- Two of these, side by side on one axle, turn a rubber track round at its front end. 240 a year.
- Datum: the track's centre plane and the idler's axis. Guide horns pass between the discs and reach 45 mm from the plane; the track's edge is at 90 mm.
- Each turns on a double-row bearing, 25 x 52 x 20.6, from 56 to 76.6 mm, with a lip seal 45 mm outside and 7 mm wide on its inner side.
- A cap 71 mm across, 11 mm high, closes the outer side with three M4 screws on a 62 mm circle.
- A 150 mm road wheel turns in the same plane. Its axis comes within 182 mm when the track is slackened.
- Load at the drive's peak: 5.05 kN in each run of the track, which puts 4.7 kN on each disc.
- It runs in mud and stones.

A large disc bends the track gently, and the slackened position sets the limit: 182 − 75 leaves 107 mm of radius. I take 103, so the disc is 206 mm across and clears the road wheel by about 4 mm.

It is sand-cast in ductile iron, with a closed web instead of spokes. The web is 9 mm thick near the front face, thinned to 7.5 by a shallow panel. The back is one open hollow with 2° of draft, which leaves the sand without a core.

The rim is 26 mm wide and about 10 thick, and it reaches 17 mm back from the web. One run's 5.05 kN, shared by two discs, presses with 2525 / 103 = 24.5 N per mm of rim. That bends the overhang to about 8 MPa, so the thickness is there for sound casting and wear.

The hub is turned to a 52 mm bearing seat against a shoulder, with a 45 mm seal bore behind. Its 31 mm length keeps the cap within the track's edge.

The model, in build123d:

```python
"""Idler disc. z runs outward along the idler's axis from the disc's back, which lies 48 mm from the track's centre plane."""

from math import cos, radians, sin, tan, tau
from build123d import *

PITCH = {3: 0.5, 4: 0.7, 5: 0.8, 6: 1, 8: 1.25, 10: 1.5, 12: 1.75, 16: 2, 20: 2.5}  # ISO metric coarse
LEAD_IN = 0.5
N7 = -0.02


def slope(angle):
    return tan(radians(angle))


def circle_of(count, diameter, start=0):
    return [(diameter / 2 * cos(a), diameter / 2 * sin(a)) for a in (radians(start) + k * tau / count for k in range(count))]


IDLER_D = 206
RIM_W = 26
RIM_BREAK = 2
HUB_D = 72
HUB_L = 31
IDLER_WEB, IDLER_RIM_T = 9, 10
IDLER_BOSS_D, IDLER_LIP, IDLER_PANEL, IDLER_BEVEL = 94, 8, 1.5, 4
DRAFT, CAST_R = 2, 3
WHEEL_BEARING = (25, 52, 20.6)  # 3205-2RS: bore, outside, width
WHEEL_SEAL = (30, 45, 7)  # DIN 3760
WHEEL_SEAT, SEAL_SEAT = WHEEL_BEARING[1] + N7, 8
CAP_SCREWS, CAP_SCREW, CAP_TAP = circle_of(3, 62, 90), 4, 10


def turned(*outline):
    """A body of revolution about z, from its (radius, z) corners."""
    with BuildPart() as part:
        with BuildSketch(Plane.XZ):
            Polygon(*outline, align=None)
        revolve(axis=Axis.Z)
    return part.part


def drill_depth(thread, depth):
    return depth + 3 * PITCH[thread]


def tapped_hole(thread, depth):
    """The room of a blind tapped hole, down from z = 0."""
    core, floor = (thread - PITCH[thread]) / 2, -drill_depth(thread, depth)
    return turned((0, 0), (thread / 2, 0), (thread / 2, -depth), (core, -depth), (core, floor), (0, floor - core / slope(59)))


def wheel_blank(diameter):
    """Rim, hub and seats, as road wheel and idler disc share them."""
    rim, hub, seat, seal = diameter / 2, HUB_D / 2, WHEEL_SEAT / 2, WHEEL_SEAL[1] / 2
    with BuildPart() as part:
        add(turned((seal + LEAD_IN, 0), (rim - RIM_BREAK, 0), (rim, RIM_BREAK), (rim, RIM_W - RIM_BREAK), (rim - RIM_BREAK, RIM_W), (hub, RIM_W), (hub, HUB_L - LEAD_IN),
                   (hub - LEAD_IN, HUB_L), (seat + LEAD_IN, HUB_L), (seat, HUB_L - LEAD_IN), (seat, SEAL_SEAT), (seal, SEAL_SEAT), (seal, LEAD_IN)))
        with Locations(*((x, y, HUB_L) for x, y in CAP_SCREWS)):
            add(tapped_hole(CAP_SCREW, CAP_TAP), mode=Mode.SUBTRACT)
    return part.part


def dish(inner, outer, inner_floor, outer_floor, mouth):
    """A cast hollow between hub and rim; its walls open with draft toward the mouth."""
    with BuildPart() as part:
        with BuildSketch(Plane.XZ) as section:
            Polygon((inner, inner_floor), (outer, outer_floor), (outer + abs(mouth - outer_floor) * slope(DRAFT), mouth), (inner - abs(mouth - inner_floor) * slope(DRAFT), mouth), align=None)
            fillet([v for v in section.vertices() if abs(v.Y - mouth) > 1], CAST_R)
        revolve(axis=Axis.Z)
    return part.part


IDLER_FACE = ((IDLER_D / 2 - IDLER_LIP, RIM_W), (IDLER_D / 2 - IDLER_LIP - IDLER_BEVEL, RIM_W - IDLER_PANEL), (IDLER_BOSS_D / 2 + IDLER_BEVEL, RIM_W - IDLER_PANEL), (IDLER_BOSS_D / 2, RIM_W))


def idler_dish():
    return dish(HUB_D / 2, IDLER_D / 2 - IDLER_RIM_T, RIM_W - IDLER_WEB, RIM_W - IDLER_WEB, -5)


with BuildPart() as part:
    add(wheel_blank(IDLER_D))
    add(idler_dish(), mode=Mode.SUBTRACT)
    add(turned(*IDLER_FACE), mode=Mode.SUBTRACT)

result = part.part
```
